The front idler of a model tank sets the track's tension. This part carries its axle, and the owner turns it to a new setting with a screwdriver. Heights are from the hull's seat.

- Seat: a ring of 5 to 6.8 mm radius with face teeth 0.6 mm high, 15 degrees apart, over 225 degrees. In its middle stands a pilot 6 mm across and 1.8 mm high, bored for a 2.9 mm tapping screw with a 5.5 mm head.
- The idler's axis moves on a circle of 7 mm radius round the seat's.
- Axle: steel, 4 mm across, 22 mm long, knurled at one end. Its outer end must stand at 26.3 mm.
- The idler's hub begins at 14.9 mm and its rim, 16 mm in radius, at 9.9 mm. The screw is reached through its spokes.
- Load: up to 62 N from the track at 20.5 mm height, in any setting, and frontal knocks.
- 40,000 a year, for dusty ground.

The teeth must hold the setting, not the screw's friction. 62 N on a 7 mm throw is 0.43 N m, or 74 N at the teeth's mean radius of 5.9 mm, shared by those in mesh. I mould the crank in acetal, which is tough and also lets the idler's hub rub on it.

Its face has 24 grooves, so it locks every 15 degrees. One step moves the axle 1.8 mm. A flange of 7.8 mm radius covers the seat and spreads the tilting load of 62 × 20.5 = 1.3 N m.

The arm is 8 mm thick and stays 1.9 mm under the idler's rim. From it a boss rises to 14.7 mm, 0.2 mm short of the hub. The axle is pressed 10.4 mm deep into a 3.96 mm bore, down to a step that sets its height.

The screw's head lies in a counterbore on a web 3.3 mm thick, below the arm's face and clear of the idler.

The model, in CadQuery:

```python
"""Idler crank."""

import math
import cadquery as cq

DRAFT = 1  # degrees
PRESS = 0.04  # interference of a press fit
TRACK_Y = 89.5
AXLE_D = 4
AXLE_L = 22
AXLE_KNURL = 7.5
RUN_PLAY = 0.2
ARM_BOSS_R = 4
IDLER_HUB = 5.6
CRANK_THROW = 7
CRANK_Y = 69
CRANK_T = 8
CRANK_FLANGE = 3.5
SEAT_R, SEAT_IN, SEAT_TEETH, SEAT_TOOTH, SEAT_PILOT, SEAT_PILOT_H, CRANK_WEB = 6.8, 5, 24, 0.6, 3.1, 2, 3.3


def ring(profile):
    """A profile of (radius, z) turned about z."""
    return cq.Workplane("XZ").polyline(profile).close().revolve(360, (0, 0, 0), (0, 1, 0))


def post(radius, z0, z1, draft=DRAFT):
    """A round boss or core pin that has this radius at z1 and widens toward z0."""
    return ring([(0, z0), (radius + abs(z1 - z0) * math.tan(math.radians(draft)), z0), (radius, z1), (0, z1)])


def seat_teeth(play=0):
    """The face teeth between hull and idler crank, standing on z = 0."""
    height = SEAT_TOOTH + play
    foot = 0.5 + play
    tip = foot - height / math.tan(math.radians(62))
    tooth = (
        cq.Workplane("YZ", origin=(SEAT_IN + 0.2 - 8 * play, 0, 0))
        .polyline([(-foot, 0), (foot, 0), (tip, height), (-tip, height)])
        .close()
        .extrude(SEAT_R - SEAT_IN - 0.4 + 16 * play)
        .val()
    )
    return cq.Workplane("XY").polarArray(0, 0, 360, SEAT_TEETH).eachpoint(lambda loc: tooth.moved(loc))


IDLER_AXLE_END = TRACK_Y + IDLER_HUB + RUN_PLAY

top, floor, bore = TRACK_Y - IDLER_HUB - RUN_PLAY - CRANK_Y, IDLER_AXLE_END - AXLE_L - CRANK_Y, (AXLE_D - PRESS) / 2
arm_width = 2 * ARM_BOSS_R + 1.4
arm = (
    cq.Workplane("XY")
    .center(CRANK_THROW / 2, 0)
    .slot2D(CRANK_THROW + arm_width, arm_width)
    .extrude(CRANK_T, taper=DRAFT)
)
boss = post(ARM_BOSS_R - 0.3, CRANK_T - 1, top).translate((CRANK_THROW, 0, 0))
axle_bore = ring(
    [(0, 2), (1.3, 2), (1.4, floor), (bore, floor), (bore, floor + AXLE_KNURL), (bore + 0.03, top - 0.3), (AXLE_D / 2 + 0.3, top), (0, top)]
).translate((CRANK_THROW, 0, 0))
seat = SEAT_PILOT_H + CRANK_WEB
pivot_bore = ring(
    [(0, 0), (SEAT_PILOT + 0.05, 0), (SEAT_PILOT, SEAT_PILOT_H), (1.55, SEAT_PILOT_H), (1.55, seat), (2.9, seat), (3, CRANK_T), (0, CRANK_T)]
)

result = (
    post(SEAT_R + 1, 0, CRANK_FLANGE)
    .union(arm)
    .union(boss)
    .cut(axle_bore)
    .cut(seat_teeth(0.03))
    .cut(pivot_bore)
)
```
